A gear motor rolls the camera head of an underwater vehicle through one pair of spur gears. Design the driving gear, 120 a year. Datum: the middle of the mesh, on the motor's axis; "behind" is toward the motor.

- Driven wheel: bronze, 30 teeth, module 1, 20°, 8 mm wide, 25 mm away. A clutch lets it slip at 3.5 N m.
- Motor: 2 N m, 5 rpm. Its face is 28.1 mm behind; its shaft is 8 mm with a flat, 20 mm long.
- The gearbox should bear no more than a third of the tooth's force. A 6 × 13 × 5 mm ball bearing sits in the housing, centred 9.4 mm ahead.
- From 12.5 mm behind the datum, a 32 mm clutch washer turns on the wheel's axis.
- Runs dry of water, in grease. The joint to the motor's shaft must be reached from the side.

The centre distance and the wheel fix 20 teeth of module 1. The piece is stainless steel 316, which runs well on a greased bronze wheel at this speed. The blank is turned, and the teeth are hobbed.

When the clutch slips, the tooth carries 3.5/0.015 = 233 N. On 8 mm of width that is about 91 MPa at its root, under the steel's 205. The teeth are 9 mm wide, half a millimetre over the wheel at each side.

Held by the motor alone, the gear would hang 28 mm out. So its nose is a ground 6 mm journal that runs in the housing's bearing. At the motor's 200 N of tooth force the gearbox then bears 200 × 9.4/37.5 = 50 N.

The hub is 16 mm across, which passes the clutch washer with 1 mm to spare. Its 8 mm bore is 17 mm deep and ends behind the teeth, so these stand on solid metal. One M4 set screw from the side holds the shaft's flat.

CAD program (build123d, mm):

```python
"""Roll pinion. z = 0 is the rear face of the teeth, 4.5 mm behind the middle of the mesh; +z points ahead, away from the motor."""

import math
from build123d import *

BREAK = 0.3  # broken edge
LEAD_IN = 0.5
SHAFT_D = 8
ROLL_BEARING = (20, 23.8, 32, 7)  # 6804
ROLL_SHOULDER_Z = -1.5
ROLL_SPACER = 16
ROLL_REAR_Z = ROLL_SHOULDER_Z - 2 * ROLL_BEARING[3] - ROLL_SPACER
HOUSING_BOSS = 0.2 - ROLL_REAR_Z
MODULE = 1
PINION_TEETH = 20
BACKLASH = 0.08
GEAR_WIDTH = 8
WHEEL_NOSE = 3
WHEEL_LENGTH = GEAR_WIDTH + WHEEL_NOSE
PINION_HUB_D, PINION_HUB, PINION_WIDTH, PINION_SCREW_Z, PINION_FLOOR = 16, 19, 9, -12, -2
PILOT_BEARING = (6, 8.2, 13, 5)
PILOT_SHOULDER_D = 8
WHEEL_SHOULDER_Z = ROLL_REAR_Z - 0.1
WHEEL_Z = WHEEL_SHOULDER_Z - WHEEL_LENGTH
PINION_Z = WHEEL_Z - LEAD_IN


def sin(degrees):
    return math.sin(math.radians(degrees))


def cos(degrees):
    return math.cos(math.radians(degrees))


def frame(origin, z, x):
    return Plane(origin, x_dir=x, z_dir=z).location


def radial(radius, z, angle):
    """A place on a cylinder about z, with its own z pointing outward."""
    return frame((radius * cos(angle), radius * sin(angle), z), (cos(angle), sin(angle), 0), (0, 0, 1))


def half_section(*corners):
    """Sketch of a turned piece. A corner is (diameter, z), with a third size for a chamfer, or (diameter, z, "R", radius)."""
    with BuildSketch() as half:
        with BuildLine():
            Polyline(*[(c[0] / 2, c[1]) for c in corners], close=True)
        make_face()
        for diameter, z, *edge in corners:
            if edge:
                corner = half.vertices().sort_by_distance((diameter / 2, z, 0))[0]
                fillet(corner, edge[1]) if edge[0] == "R" else chamfer(corner, edge[0])
    return Plane.XZ * half.sketch


def drill_point(diameter):
    return 0.18 * diameter  # 140 degree carbide drill


def gear_outline(teeth):
    """Involute teeth of 20 degrees, one of them centred on +x."""
    pitch = MODULE * teeth / 2
    base, root, tip = pitch * cos(20), pitch - 1.25 * MODULE, pitch + MODULE
    involute = lambda r: math.sqrt((r / base) ** 2 - 1) - math.acos(base / r)
    half = lambda r: math.degrees((math.pi * MODULE / 2 - BACKLASH) / (2 * pitch) + involute(pitch) - involute(max(r, base)))
    radii = [root + (tip - root) * k / 5 for k in range(6)]
    polar = lambda r, angle: (r * cos(angle), r * sin(angle))
    with BuildSketch() as outline:
        with BuildLine():
            for k in range(teeth):
                middle = 360 * k / teeth
                rising, falling = ([polar(r, middle + side * half(r)) for r in radii] for side in (-1, 1))
                Spline(*rising)
                RadiusArc(rising[-1], falling[-1], -tip)
                Spline(*falling)
                RadiusArc(falling[0], polar(root, middle + 360 / teeth - half(root)), -root)
        make_face()
    return outline.sketch


PILOT_Z = -HOUSING_BOSS - PINION_Z

journal, end = PILOT_BEARING[0], PILOT_Z + PILOT_BEARING[3]  # k5
with BuildPart() as pinion:
    extrude(gear_outline(PINION_TEETH), PINION_WIDTH)
    revolve(half_section((SHAFT_D, -PINION_HUB, BREAK), (PINION_HUB_D, -PINION_HUB, BREAK), (PINION_HUB_D, 0), (PILOT_SHOULDER_D, PINION_WIDTH), (PILOT_SHOULDER_D, PILOT_Z), (journal, PILOT_Z),
                         (journal, end, BREAK), (0, end), (0, PINION_FLOOR + drill_point(SHAFT_D)), (SHAFT_D, PINION_FLOOR)), Axis.Z)
    with Locations(radial(PINION_HUB_D / 2, PINION_SCREW_Z, 0)):
        Hole(4 / 2, PINION_HUB_D / 3)  # M4

result = pinion.part
```
